- Datum: the motor's axis, which runs fore and aft, midway between two decks 38 mm apart. Each 3 mm deck has a slot of 12.7 x 3.25 mm, running across the robot and centred on the axis.
- The part holds a gearmotor by its rear collar: 22 mm in diameter, with upright flats 9 mm to either side, 11 mm long.
- It slides on from behind. A strap and hooks, up to 5.4 mm high, reach 10.2 mm out from the axis on both sides.
- Two 1.2 mm wires pass at axis height, 11.2 mm inward.
- A battery holder's side lies 22.65 mm inward, from 3 to 19 mm below the axis. This part must stop it sliding sideways.
- The tyre begins 14.2 mm outward.
- Loads: 2 N up or down at stall; 100 N mm of roll from the wheel.
- Fitted without fasteners; 6,000 a year.

The roll decides the shape, since a round hole would let the collar turn. The jaw is 21.92 mm in diameter, 0.08 tight, and its back is a flat 9 mm from the axis, where the collar's flat bears. It opens outward through an 18.4 mm mouth, narrower than the collar, so the motor can't escape sideways.

A notch 6 mm high runs 13.3 mm inward. The strap and hooks pass through it during fitting, and the wires use it afterwards.

The outer edge is straight, 9.4 mm from the axis and clear of the tyre. The inner edge bellies out to 19.8 mm, which backs up the jaw behind the notch. A nub of 4 mm radius, centred 6 mm below the axis, ends 0.15 mm from the battery holder.

It is laser-cut from 3 mm ABS to suit the slots. Barbed tabs with slit-freed fingers snap into both decks.

CAD program (FreeCAD, mm):

```python
"""Can mount."""

import math
import FreeCAD as App
import Part
from FreeCAD import Vector

SHEET = 3  # grained ABS, for every flat piece
GAP = 38  # between the decks
SLOT_L = 12.7
TAB_W = SLOT_L - 0.2
PRONG_GAP = 5.4  # ends in a half circle behind the shoulder
PRONG_TIP = 2.7  # beyond the deck
FINGER = (1.5, 1.2)  # the part of a prong that bends: at its root, at its head
SLIT, SLIT_DEPTH = 0.4, 4.5  # frees each finger behind the shoulder, as a shorter one would yield
TAB_BARB = 0.45  # beyond the tab's side
BARB = 0.6  # a prong's default; this part's tabs use TAB_BARB instead
BARB_LAND = 0.4
BARB_PLAY = 0.25  # every snap spans one sheet
PLAY = 0.3  # round a bought part or a board
LEAD_IN = 30  # degrees
MOTOR_Y = 51.3
COLLAR_D = 22
COLLAR_T = 18
GRIP = 0.08  # interference of the jaw on the collar
MOUNT_EDGE, MOUNT_BELLY = 9.4, 19.8  # from the motor's axis, outward and inward
JAW_D, JAW_MOUTH, JAW_BACK = COLLAR_D - GRIP, 18.4, COLLAR_T / 2  # it grips the collar, whose flat bears on its back, so the motor can't roll
WIRE_NOTCH_W, WIRE_NOTCH_END = 6, 13.3
FENCE_R, FENCE_DROP = 4, 6  # a nub on the can mount, below the motor's axis, that stops the battery holder sideways
HOLDER = (62.5, 57.3, 16)


def spot(x, y, heading, z=0):
    return App.Placement(Vector(x, y, z), App.Rotation(Vector(0, 0, 1), heading))


def plate(wire):
    """A closed outline, one sheet thick."""
    return Part.Face(wire).extrude(Vector(0, 0, SHEET))


def slot(length, width):
    """A round-ended slot along x, centred on the origin."""
    r = width / 2
    x = length / 2 - r
    return plate(Part.Wire([
        Part.LineSegment(Vector(-x, -r, 0), Vector(x, -r, 0)).toShape(),
        Part.Arc(Vector(x, -r, 0), Vector(x + r, 0, 0), Vector(x, r, 0)).toShape(),
        Part.LineSegment(Vector(x, r, 0), Vector(-x, r, 0)).toShape(),
        Part.Arc(Vector(-x, r, 0), Vector(-x - r, 0, 0), Vector(-x, -r, 0)).toShape(),
    ]))


def prong(inner, outer, reach=SHEET, barb=BARB):
    """One barbed prong that hangs from a shoulder at y = 0 through a thickness of reach."""
    catch = -reach - BARB_PLAY
    tip = -reach - PRONG_TIP
    nose = outer + barb - (catch - BARB_LAND - tip) * math.tan(math.radians(LEAD_IN))
    points = [(inner, 0), (inner, tip), (nose, tip), (outer + barb, catch - BARB_LAND), (outer + barb, catch), (outer, catch), (outer, 0), (inner, 0)]
    return plate(Part.makePolygon([Vector(x, y, 0) for x, y in points]))


def slit(*points):
    """A round-ended cut along these points."""
    path = Part.makePolygon([Vector(x, y, 0) for x, y in points])
    return plate(path.makeOffset2D(SLIT / 2))


def with_snaps(body, shoulders):
    """An upright with a two-pronged snap tab at each shoulder. Each prong's head rides on a long finger;
    the rest of the prong is a stiff post in the deck's slot, which takes knocks across the sheet and stops the finger."""
    side, end, head = TAB_W / 2, SLIT_DEPTH - SLIT / 2, SLIT / 2 - SHEET
    tab = [prong(PRONG_GAP / 2, side, barb=TAB_BARB)]
    tab += [s.mirror(Vector(0, 0, 0), Vector(1, 0, 0)) for s in tab]
    cuts = [slit((side - FINGER[0] - SLIT / 2, end), (side - FINGER[1] - SLIT / 2, head), (PRONG_GAP / 4, head))]
    cuts += [s.mirror(Vector(0, 0, 0), Vector(1, 0, 0)) for s in cuts]
    for x in (side + SLIT / 2, -side - SLIT / 2):
        cuts.append(slot(SLIT_DEPTH + SLIT, SLIT).transformed(spot(x, (SLIT_DEPTH - SLIT) / 2, 90).toMatrix()))
    cuts.append(Part.makeCylinder(PRONG_GAP / 2, SHEET))
    for shoulder in shoulders:
        body = body.fuse([s.transformed(shoulder.toMatrix()) for s in tab])
        body = body.cut([s.transformed(shoulder.toMatrix()) for s in cuts])
    return body.removeSplitter()


BOTH_DECKS = [spot(0, -GAP / 2, 0), spot(0, GAP / 2, 180)]


def mount_blank():
    """A motor mount about the motor's axis: straight outward at +x, round inward."""
    top, bottom = Vector(-MOUNT_EDGE, GAP / 2, 0), Vector(-MOUNT_EDGE, -GAP / 2, 0)
    straight = Part.makePolygon([bottom, Vector(MOUNT_EDGE, -GAP / 2, 0), Vector(MOUNT_EDGE, GAP / 2, 0), top])
    belly = Part.Arc(top, Vector(-MOUNT_BELLY, 0, 0), bottom).toShape()
    return with_snaps(plate(Part.Wire(straight.Edges + [belly])), BOTH_DECKS)


jaw = Part.makeCylinder(JAW_D / 2, SHEET)
jaw = jaw.cut(Part.makeBox(JAW_D, 2 * JAW_D, SHEET, Vector(-JAW_BACK - JAW_D, -JAW_D, 0)))
jaw = jaw.fuse([
    Part.makeBox(JAW_D, JAW_MOUTH, SHEET, Vector(0, -JAW_MOUTH / 2, 0)),
    slot(2 * WIRE_NOTCH_END, WIRE_NOTCH_W),
]).removeSplitter()

fence = Part.makeCylinder(FENCE_R, SHEET, Vector((HOLDER[1] + PLAY) / 2 + FENCE_R - MOTOR_Y, -FENCE_DROP, 0))
mount = mount_blank().fuse(fence).cut(jaw).removeSplitter()

result = mount
Part.show(result)
```
